Design the fixed bed of a vertical lift that raises a crucible into a furnace. Take the lead screw's axis as datum, with heights from the bed's foot.

- Two size 15 guide rails, 690 mm long, from 14 to 704 mm up. Their seats are 3 mm behind the axis, 50 mm to each side, with M4 screws every 60 mm from 24 mm up.
- The nut housing travels between them. It is 64 mm wide and reaches 19 mm behind the axis. It is 40 mm high, and its middle travels from 130 to 610 mm up, between hard stops on the bed: the heads of two M6 screws at each end.
- Two limit sensors sit on the bed's right side, 133 and 627 mm up, each on two M3 screws.
- A block with the screw's tail bearing fills the lowest 14 mm between the rails, and is held by two M5 screws from the front.
- A head plate with the thrust bearing sits at 704 mm. The motor stand above it reaches 21 mm behind the axis, and 32 mm from 790 mm up.
- Behind stand two frame posts with a 1 mm sheet on their faces; the sheet's front is 36 mm behind the axis. Their M6 slots are 21 and 51 mm to each side.

The lift pushes up to 640 N, 235 mm in front of the screw. Thirty a year.

The push makes a moment of 640 × 0.235 = 150 N m, which the rails pass into the bed, so both must sit on solid metal and stay parallel. I mill a 130 × 35 mm channel, 773 mm long, from 6061-T6. Rail seats, datum edge and head seat are cut in one holding.

Each rail lies on a 27 mm wide shoulder. A 2 mm edge beside the left seat sets that rail straight; the right one is aligned to it. The trough between is 76 mm wide and 18 mm deep, which clears the nut housing by 6 mm at each side and 2 mm behind. Its floor is 15 mm thick and takes eight sunk M6 screws into the posts' inner slots.

Above the head seat the bed thins to a 13 mm tongue. It passes 2 mm behind the motor stand and takes four more screws, into the outer slots.

Two dowel holes in the head seat locate the bearing plate, so the screw stays in line with the rails.

The model, in CadQuery:

```python
"""Loading bed. The heights among the constants count from the floor, 72 below the bed's foot; the model itself stands on z = 0."""

import cadquery as cq

SIDES = (-1, 1)
PITCH = {3: 0.5, 4: 0.7, 5: 0.8}
CLEAR = {6: 6.6}
SINK = {6: 11}
CAP_HEAD = {6: (10, 5)}  # ISO 4762: head, key
DOWEL_D, DOWEL_LENGTH = 4, 16  # ISO 2338 m6
SLOT = 15
UPRIGHT_X = 36  # the posts' centre lines, to each side
BED_X, TROUGH_X = 65, 38
RAIL_V = 3
WEB_V = 21
BED_V = 36
RAIL_X = 50
RAIL_PITCH = 60
RAIL_W = 15
HEAD_DOWELS = [(s * 58, 12) for s in SIDES]
DATUM_EDGE = 2  # the left rail is set against it
HOUSING_H = 40
TAIL_H, TAIL_SCREW_X = 14, 22
STOP_X = 30
SENSOR_SCREWS = (11, 27)
FLAG_H = 20
OVERRUN = 3  # from each limit sensor's switching point to the hard stop
SEATED, OVERTRAVEL = 445, 2  # the rise that shuts the furnace, and the further rise until the upper sensor switches
CLOSURE_FLOAT = OVERTRAVEL + OVERRUN
FOOT, HEAD, TAIL = 72, 776, 72
RAIL_HOLES = range(96, 776, RAIL_PITCH)
NUT, FLAG = 232, 10
RANGE = (-30, SEATED + CLOSURE_FLOAT)
BOLTS = [(s * (UPRIGHT_X - SLOT), z) for s in SIDES for z in range(395, 700, 100)] + [(s * (UPRIGHT_X + SLOT), z) for s in SIDES for z in (804, 832)]
HEAD_SCREWS = [(s * 46, 12) for s in SIDES]
LOADING_BED_TOP, MOTOR_STEP = 845, 2


def drill(face, diameter, points, depth):
    """Holes that run into the part, against the normal of the face."""
    return face.pushPoints(points).circle(diameter / 2).extrude(-depth, combine=False)


def tap(face, thread, points, depth):
    """Blind tapped holes; the core hole runs three pitches deeper."""
    core = drill(face, thread - PITCH[thread], points, depth + 3 * PITCH[thread])
    return core.union(drill(face, thread, points, depth))


def stop_screws():
    """At each end the heads of two screws meet the nut housing."""
    reach = HOUSING_H / 2 + CAP_HEAD[6][0] / 2
    low, high = NUT + RANGE[0] - reach, NUT + RANGE[1] + reach
    return [(s * STOP_X, z) for z in (low, high) for s in SIDES]


def stroke():
    """The travel between the limit sensors."""
    return [end - s * OVERRUN for s, end in zip(SIDES, RANGE)]


def sensor_heights():
    """A sensor switches as the flag's edge reaches its middle."""
    return [NUT + FLAG + end + s * FLAG_H / 2 for s, end in zip(SIDES, stroke())]


# A channel with a rail seat on each shoulder and the screw between them; z = 0 is its foot.
datum_x = -RAIL_X - RAIL_W / 2
channel = (
    cq.Workplane("XY")
    .polyline([
        (-BED_X, BED_V),
        (-BED_X, RAIL_V - DATUM_EDGE),
        (datum_x, RAIL_V - DATUM_EDGE),
        (datum_x, RAIL_V),
        (-TROUGH_X, RAIL_V),
        (-TROUGH_X, WEB_V),
        (TROUGH_X, WEB_V),
        (TROUGH_X, RAIL_V),
        (BED_X, RAIL_V),
        (BED_X, BED_V),
    ])
    .close()
    .extrude(HEAD - FOOT)
)
motor_y = WEB_V + MOTOR_STEP
motor_plate = (
    cq.Workplane("XY", origin=(0, (motor_y + BED_V) / 2, HEAD - FOOT))
    .rect(2 * BED_X, BED_V - motor_y)
    .extrude(LOADING_BED_TOP - HEAD)
)

rail_seat = cq.Workplane("XZ", origin=(0, RAIL_V, -FOOT))
web = cq.Workplane("XZ", origin=(0, WEB_V, -FOOT))
head_end = cq.Workplane("XY", origin=(0, 0, HEAD - FOOT))
side = cq.Workplane("YZ", origin=(BED_X, 0, -FOOT))
web_t = BED_V - WEB_V

result = (
    channel.union(motor_plate)
    .cut(tap(rail_seat, 4, [(s * RAIL_X, z) for s in SIDES for z in RAIL_HOLES], 10))
    .cut(tap(head_end, 5, HEAD_SCREWS, 13))
    .cut(drill(head_end, DOWEL_D, HEAD_DOWELS, DOWEL_LENGTH / 2 + 2))
    .cut(drill(web, CLEAR[6], BOLTS, web_t))
    .cut(drill(web, SINK[6], BOLTS, 7))
    .cut(drill(web, 5, [(s * TAIL_SCREW_X, TAIL + TAIL_H / 2) for s in SIDES], web_t))
    .cut(drill(web, 6, stop_screws(), web_t))
    .cut(tap(side, 3, [(v, z) for v in SENSOR_SCREWS for z in sensor_heights()], 8))
)
```
